- Removable skin across the lower rear of a driverless truck, over the drive motors and the foot of the battery bay.
- Datum: floor, truck's centre line, and the rear plane in which two 15 mm chassis plates end. These plates stand at ±527.5 mm, and their ends can be tapped. They reach the rear plane only up to 700 mm.
- Below: a fixed skirt, top edge at 300 mm. Above: other covers, from 760 mm.
- Sides: fixed plates with inner faces at ±952 mm, ending 145 mm ahead of the rear plane. The truck's rear corners are cut at 45° between there and the rear plane, so that it can turn in tight aisles.
- Other edges in the rear plane: the battery shelf between the two chassis plates, at 534 to 540 mm; a bar across them, at 700 to 740 mm; and outside them two top plates, at 745 to 757 mm, which also follow the cut corners.
- The drive motors, behind the outer thirds, give off heat.
- It is removed for battery changes and drive service. 150 a year.

Fitters take this off to reach the battery and both drives, so I make it one skin with few screws. A single 3 mm DC01 sheet, folded at 45° near each end, follows the whole rear from side to side. The folds run upright, so they stiffen its ends but not its length of nearly 2 m. It needs no frame because the shelf, the bar and the top plates back it when it is pushed. Between the chassis plates below the shelf, and outside them all the way up to the top plates, nothing backs it, and there it can flex.

It is 454 mm high, from 303 to 757 mm, which leaves 3 mm to the skirt and to the covers above. Its slanted ends stop 2 mm short of the side plates and aren't fastened there.

Four M6 screws go into the ends of the two chassis plates, at heights of 360 and 690 mm. The holes are 7.5 mm, because those plates are only as true as their welding.

Two groups of six slots, 140 × 8 mm, are centred 690 mm either side of the middle and let the motors' heat out. Outline, holes and slots are all cut by laser in one pass.

CAD program (build123d, mm):

```python
"""Rear cover. X runs forward, Y to the left and Z up from the floor; the rear plane is at x = -692."""

import math
from build123d import *

LEFT, RIGHT = 1, -1
SIDES = (LEFT, RIGHT)
CUT = Mode.SUBTRACT
HALF_WIDTH = 960
SEAM = 300
WAIST = 757
WALL_T = 8
SHEET_T = 3
SHEET_R = 4
COVER_HOLE = 7.5
SIDE_Y = HALF_WIDTH - WALL_T
SIDE_END = -547
REAR_X = -692  # inner face of the rear skin, behind cut corners
REAR_Y = SIDE_Y - (SIDE_END - REAR_X)
SPINE_Y, SPINE_T = 520, 15
REAR_COVER_SCREWS = [(s * (SPINE_Y + SPINE_T / 2), z) for s in SIDES for z in (360, 690)]
FAN_AT = (690, 1270)


def contour(*corners, mode=Mode.ADD):
    """A closed outline in the sketch at hand; a corner's third number rounds it."""
    runs = []
    for k, corner in enumerate(corners):
        here, before, after = (Vector(c[0], c[1]) for c in (corner, corners[k - 1], corners[(k + 1) % len(corners)]))
        if len(corner) < 3:
            runs.append([here])
            continue
        a, b, r = (before - here).normalized(), (after - here).normalized(), corner[2]
        half = math.radians(a.get_angle(b)) / 2
        runs.append([here + a * (r / math.tan(half)), here + (a + b).normalized() * (r / math.sin(half) - r), here + b * (r / math.tan(half))])
    edges = []
    for run, following in zip(runs, runs[1:] + runs[:1]):
        if len(run) == 3:
            edges.append(Edge.make_three_point_arc(*run))
        if (following[0] - run[-1]).length > 1e-6:
            edges.append(Edge.make_line(run[-1], following[0]))
    add(Face(Wire(edges)), mode=mode)


def rounds(d, points, mode=CUT):
    with Locations(*points):
        Circle(d / 2, mode=mode)


def bent(line, t, r):
    """The section of a folded sheet: thickness t on the right of line, inside radius r."""
    line = [Vector(*p) for p in line]
    ways = [(b - a).normalized() for a, b in zip(line, line[1:])]
    right = [Vector(w.Y, -w.X) for w in ways]
    near, far = [(line[0].X, line[0].Y)], [tuple(line[0] + right[0] * t)[:2]]
    for k in range(1, len(ways)):
        turns_left = ways[k - 1].cross(ways[k]).Z > 0
        out = line[k] + (right[k - 1] + right[k]) * (t / (1 + right[k - 1].dot(right[k])))
        near.append((line[k].X, line[k].Y, r if turns_left else r + t))
        far.append((out.X, out.Y, r + t if turns_left else r))
    contour(*near, (line[-1].X, line[-1].Y), tuple(line[-1] + right[-1] * t)[:2], *far[::-1])


def louvres(centres, length=90, width=8):
    with Locations(*centres):
        SlotOverall(length, width)


with BuildPart() as p:
    with BuildSketch(Plane.XY.offset(SEAM + 3)):
        bent([(SIDE_END - 2, SIDE_Y - 2), (REAR_X, REAR_Y), (REAR_X, -REAR_Y), (SIDE_END - 2, 2 - SIDE_Y)], SHEET_T, SHEET_R)
    extrude(amount=WAIST - SEAM - 3)
    with BuildSketch(Plane.YZ.offset(REAR_X)):
        rounds(COVER_HOLE, REAR_COVER_SCREWS, Mode.ADD)
        louvres([(s * FAN_AT[0], 560 + 20 * k) for s in SIDES for k in range(6)], 140)
    extrude(amount=-SHEET_T, mode=CUT)

result = p.part
```
